In a robot's base plate a drive wheel comes up through an opening 136 mm long, and a cover over it must keep fingers that reach in from the front off the tyre. The tyre is 150 mm in diameter and 40 mm wide, and its top rises to 19 mm above the plate at full spring travel; a flat-bottomed battery of 29 kg and 196 mm width must rest on the cover and slide across it, sideways to the robot, exactly 24 mm above the plate. M5 threads lie 86 mm ahead of and behind the axle, on the wheel's centre plane, and the service calls for 400 covers a year.

Between the tyre at 19 mm and the battery at 24 mm there are 5 mm. Sheet of 2 mm leaves 3 mm over the tyre at full travel, so the cover is a bridge of 2 mm S235: a flat top, two legs and two outward feet with one screw each.

The legs stand 144 mm apart inside, clear of the opening, and the front one stands between the fingers and the tyre. At the bridge's width of 38 mm it would leave 1 mm of the 40 mm tyre bare at each side, where a finger that passes the leg could touch it. So the front leg and front foot are 44 mm wide, 2 mm past the tyre at each side. The leg keeps that width up to 20 mm above the plate, where the top bend starts, 1 mm higher than the tyre ever rises. The rest stays at 38 mm, since a stop for the battery stands 1 mm beside the rear leg. A cover turned back to front would foul that stop. On the robot's right the stop goes on after the cover and the battery, so there the mistake shows only when the stop won't go down.

While the battery slides out, its whole 285 N can rest here. Its stiff bottom bears mostly near the legs. Even spread evenly over a simply supported top, it gives 285 x 144/8 over 25.3 mm³, or about 200 MPa, below the yield of 235 MPa, and a sag of about 2 mm.

It is laser-cut and bent four times, the feet first so that the press can still reach the top bends, then powder-coated.

CAD program (OpenSCAD, mm):

```openscad
// Wheel guard. It shields the tyre from the front, and bears the battery 24 mm above the plate

$fn = 96;

SHEET_T = 2;
RAIL_H = 24;
WHEEL_GUARD_LINE = [[-96, 0], [-72, 0], [-72, RAIL_H - SHEET_T], [72, RAIL_H - SHEET_T], [72, 0], [96, 0]];
WHEEL_GUARD_W = 38;
WHEEL_GUARD_SCREWS = 172;
// the front leg, up to its top bend, and foot are wider than the tyre
WHEEL_GUARD_FRONT = [[72, RAIL_H - 2 * SHEET_T], [72, 0], [96, 0]];
WHEEL_GUARD_FRONT_W = 44;
CLEAR_5 = 5.5;
eps = 0.1;

// Unit normal on the left of the segment from a to b.
function normal(a, b) = let (d = b - a) [-d.y, d.x] / norm(d);

// Arc around the corner q between p and r, on the face at a distance to the left of the line.
function bend(p, q, r, thickness, distance) =
    let (
        a = normal(p, q),
        b = normal(q, r),
        turn = atan2(cross(a, b), a * b),
        to_centre = turn > 0 ? 2 * thickness : -thickness,
        centre = q + (a + b) * to_centre / (1 + a * b),
        steps = ceil($fn * abs(turn) / 360)
    )
    [for (k = [0:steps])
        let (t = turn * k / steps)
        centre + (distance - to_centre) * [a.x * cos(t) - a.y * sin(t), a.x * sin(t) + a.y * cos(t)]];

// One face of the sheet, from the start of the line to its end.
function face(line, thickness, distance) =
    let (n = len(line) - 1)
    concat(
        [line[0] + distance * normal(line[0], line[1])],
        [for (i = [1:n - 1]) each bend(line[i - 1], line[i], line[i + 1], thickness, distance)],
        [line[n] + distance * normal(line[n - 1], line[n])]
    );

// Sheet on the left of a line in XZ, bent with an inside radius of one thickness.
module bent_strip(line, thickness, width) {
    points = face(line, thickness, 0);
    others = face(line, thickness, thickness);
    rotate([90, 0, 0])
        linear_extrude(width, center = true)
            polygon(concat(points, [for (i = [len(others) - 1:-1:0]) others[i]]));
}

difference() {
    union() {
        bent_strip(WHEEL_GUARD_LINE, SHEET_T, WHEEL_GUARD_W);
        bent_strip(WHEEL_GUARD_FRONT, SHEET_T, WHEEL_GUARD_FRONT_W);
    }
    for (x = [-WHEEL_GUARD_SCREWS / 2, WHEEL_GUARD_SCREWS / 2])
        translate([x, 0, -eps])
            cylinder(h = SHEET_T + 2 * eps, d = CLEAR_5);
}
```
